On the roof of a drone stands a short removable mast with a satellite compass, and its fixed socket is the part wanted here. Its mouth is the datum. The nylon roof has a 9.2 mm hole with a flat seat, 14 mm across, 8.5 mm below the mouth, and the hole goes down to 17 mm. The mast ends in a spigot 6.95 mm across and 9 mm long, with a flat 2.75 mm from its axis, toward the drone's tail, that sets the compass's heading. A hand nut, M12 x 1 inside, comes down over the outside to 7.3 mm below the mouth; its lowest 1.5 mm is plain, 12.15 mm across. It needs something to stop it from working loose. A 2.5 mm cable passes through the middle. The mast carries about 40 g, 67 mm up, in rain. 300 a year.

Heading depends on this socket, so the flat is in the bore itself: 7 mm round with a flat 2.8 mm from the axis, 9.5 mm deep for a 9 mm spigot. The mast enters one way only, and its shoulder rests on the rim, not its tip on the bottom. The flat's corners have a 1.3 mm radius, so a small end mill can cut them.

The rest is turned from 6061-T6. A 9 mm spigot goes 8.5 mm into the roof with 0.1 mm of glue all round, which gives some 240 mm2 of bond. Spigot, flange and hole are all round, so they alone would let the part be glued in at any heading. Until the glue has set, a gauge with the mast's keyed spigot, screwed to the roof's two rear hatch inserts, 72 mm apart, therefore holds the flat square toward the tail. A flange 14 mm across and 1 mm thick sits on the roof's seat and sets the height.

Above it stands the M12 x 1 thread. Its relief, 10.5 mm across and 1.5 mm wide, also seats an O-ring. The nut's mouth runs over that ring, which seals the thread and adds drag. Between relief and bore 1.75 mm of wall remains. The thinnest wall is 1 mm, just under the flange, where the keyed part runs 1 mm into the spigot; ten times the mast's weight bends it to only some 7 MPa. Below the keyed part the bore narrows to 5 mm, with room for the cable and a thin nylon sleeve.

The model, in FreeCAD:

```python
"""Mast base."""

import math

import FreeCAD as App
import Part
from FreeCAD import Vector

MAST_D, MAST_THREAD, MAST_SEAT, MAST_FOOT, MAST_SPIGOT_D = 7, 12, -8.5, -17, 9  # M12 x 1
MAST_KEY, MAST_KEY_R, MAST_KEY_L = 2.8, 1.3, 9  # the flat's distance from the axis, its corner radius, and the length of the mast's spigot
MAST_BASE_OUT = [(MAST_SPIGOT_D - 0.8, MAST_FOOT), (MAST_SPIGOT_D, MAST_FOOT + 0.4), (MAST_SPIGOT_D, MAST_SEAT), (14, MAST_SEAT), (14, -7.5), (MAST_THREAD, -7.5), (MAST_THREAD, -0.6), (MAST_THREAD - 1.2, 0)]
MAST_BASE_BORE = 5
MAST_BASE_RELIEF = (10.5, -7.5, 1.5)  # also the seat of the O-ring 10.5 x 1


def half_section(outside, inside):
    """The section of a turned piece, from its outer and inner profile."""
    points = [Vector(d / 2, 0, z) for d, z in [*outside, *reversed(inside)]]
    return Part.Face(Part.makePolygon(points + points[:1]))


def groove_section(groove, open_to):
    d, z, width = groove
    return half_section([(d, z), (d, z + width)], [(open_to, z), (open_to, z + width)])


def bored(d, outside):
    return [(d, outside[0][1]), (d, outside[-1][1])]


def turned(section):
    return section.revolve(Vector(0, 0, 0), Vector(0, 0, 1), 360)


def keyed(d, flat, corner):
    """A round with a flat toward +y."""
    r = d / 2
    y = flat - corner  # centres of the corner arcs
    x = math.sqrt((r - corner) ** 2 - y ** 2)
    start = math.atan2(y, x)
    middle = (start + math.pi / 2) / 2
    round_x, round_y = r * math.cos(start), r * math.sin(start)
    mid_x, mid_y = x + corner * math.cos(middle), y + corner * math.sin(middle)
    edges = [
        Part.LineSegment(Vector(x, flat, 0), Vector(-x, flat, 0)).toShape(),
        Part.Arc(Vector(-x, flat, 0), Vector(-mid_x, mid_y, 0), Vector(-round_x, round_y, 0)).toShape(),
        Part.Arc(Vector(-round_x, round_y, 0), Vector(0, -r, 0), Vector(round_x, round_y, 0)).toShape(),
        Part.Arc(Vector(round_x, round_y, 0), Vector(mid_x, mid_y, 0), Vector(x, flat, 0)).toShape(),
    ]
    return Part.Face(Part.Wire(edges))


def mast_bore():
    return keyed(MAST_D, MAST_KEY, MAST_KEY_R)  # +y is the tail; a gauge holds the flat there while the glue sets


base = turned(half_section(MAST_BASE_OUT, bored(MAST_BASE_BORE, MAST_BASE_OUT)))
base = base.cut(turned(groove_section(MAST_BASE_RELIEF, MAST_THREAD + 1)))
base = base.cut(mast_bore().extrude(Vector(0, 0, -(MAST_KEY_L + 0.5))))

result = base.removeSplitter()
Part.show(result)
```
